Two sides of a shower enclosure meet at 90° at its free corner, and this 1,830 mm upright joins them. Measured from the outer corner, the fixed side arrives as a frame 27 mm thick, 2 mm in from the outer face, whose edge must be set 42 mm from the corner in the factory and fixed 14 mm further in; the door side arrives as a sliding channel with inner faces at 1.5 and 80.5 mm from the front, tips 53 mm from the corner and a cross web at 126 mm, and it needs at least 10 mm of travel either way on site. Self-drilling screws, 3.5 mm in diameter and 13 mm long, fix both sides. Bathers may lean on the corner with 300 N, everything gets wet daily, and 10,000 a year are wanted.

The corner needs two channels at right angles, and one extrusion holds the 90° better than two joined pieces. I use aluminium 6063-T6 with 1.5 mm walls, sawn, drilled and anodised.

The first channel is 27.5 mm wide inside and reaches 85 mm from the corner, so it covers 43 mm of the fixed frame. From its inner wall two legs run out to 104 mm from the corner. They measure 78.5 mm across and slide inside the door side's 79 mm channel, with 22 mm left before its web.

Three 3.8 mm holes, 56 mm from the corner, go through the wall that both channels share. Their screws are driven from inside the second channel before the door side goes on, which then hides them. The two legs stay undrilled, since the site screws make their own holes. A bead of 2.5 mm radius rounds the outer corner.

CAD program (FreeCAD, mm):

```python
"""Corner adapter."""

import math

import FreeCAD as App
import Part
from FreeCAD import Vector

HEIGHT = 1830
WALL = 1.5
PLAY = 0.5
HALF = WALL / 2
BEAD_R = 2.5
CORNER_R = 0.4
FIX_PITCH = 787  # three screws up every joint
FIX_Z = (-FIX_PITCH, 0, FIX_PITCH)
LOCK_CLEAR_D = 3.8
PANEL_T = 27
PANEL_START = 42
CHANNEL_W = PANEL_T + PLAY + 2 * WALL
ADAPTER_L = 85
ADAPTER_REACH = 104
PANEL_LOCK = 14
DEPTH = 82
LEGS = (WALL + PLAY + HALF, DEPTH - WALL - HALF)  # middle of the two legs, from the front


def corner_adapter_section():
    far = CHANNEL_W - HALF
    inside = CHANNEL_W - WALL
    tip = ADAPTER_L - HALF
    bead_in = math.sqrt(BEAD_R**2 - WALL**2)  # where the bead meets the inner wall faces
    bead_mid = BEAD_R / math.sqrt(2)

    edges = []
    last = Vector(0, BEAD_R, -HEIGHT / 2)

    def line_to(x, y):
        nonlocal last
        end = Vector(x, y, -HEIGHT / 2)
        edges.append(Part.LineSegment(last, end).toShape())
        last = end

    def arc_to(mid, x, y):
        nonlocal last
        end = Vector(x, y, -HEIGHT / 2)
        edges.append(Part.Arc(last, Vector(*mid, -HEIGHT / 2), end).toShape())
        last = end

    # channel, from the bead round to the far wall
    line_to(0, tip)
    arc_to((HALF, ADAPTER_L), WALL, tip)
    line_to(WALL, bead_in)
    arc_to((bead_mid, bead_mid), bead_in, WALL)
    line_to(inside, WALL)
    line_to(inside, tip)
    arc_to((far, ADAPTER_L), CHANNEL_W, tip)
    # legs, from the top one down
    for y in reversed(LEGS):
        line_to(CHANNEL_W, y + HALF)
        line_to(ADAPTER_REACH - HALF, y + HALF)
        arc_to((ADAPTER_REACH, y), ADAPTER_REACH - HALF, y - HALF)
        line_to(CHANNEL_W, y - HALF)
    # outer corner and bead
    corner = HALF / math.sqrt(2)
    line_to(CHANNEL_W, HALF)
    arc_to((far + corner, HALF - corner), far, 0)
    line_to(BEAD_R, 0)
    arc_to((-bead_mid, -bead_mid), 0, BEAD_R)

    sharp = [(0, BEAD_R), (BEAD_R, 0), (WALL, bead_in), (bead_in, WALL), (inside, WALL)]
    sharp += [(CHANNEL_W, y + side) for y in LEGS for side in (-HALF, HALF)]
    return Part.Face(Part.Wire(edges)), sharp


ADAPTER_SCREW_Y = PANEL_START + PANEL_LOCK

section, sharp = corner_adapter_section()

# the profile with its sharp corners rounded, as its die needs
adapter = section.extrude(Vector(0, 0, HEIGHT))
sharp_edges = [
    e
    for e in adapter.Edges
    if any(
        math.hypot(e.CenterOfMass.x - x, e.CenterOfMass.y - y) < 1e-3 for x, y in sharp
    )
]
adapter = adapter.makeFillet(CORNER_R, sharp_edges)

screw_holes = [
    Part.makeCylinder(
        LOCK_CLEAR_D / 2, WALL, Vector(CHANNEL_W, ADAPTER_SCREW_Y, z), Vector(-1, 0, 0)
    )
    for z in FIX_Z
]

result = adapter.cut(screw_holes)
Part.show(result)
```
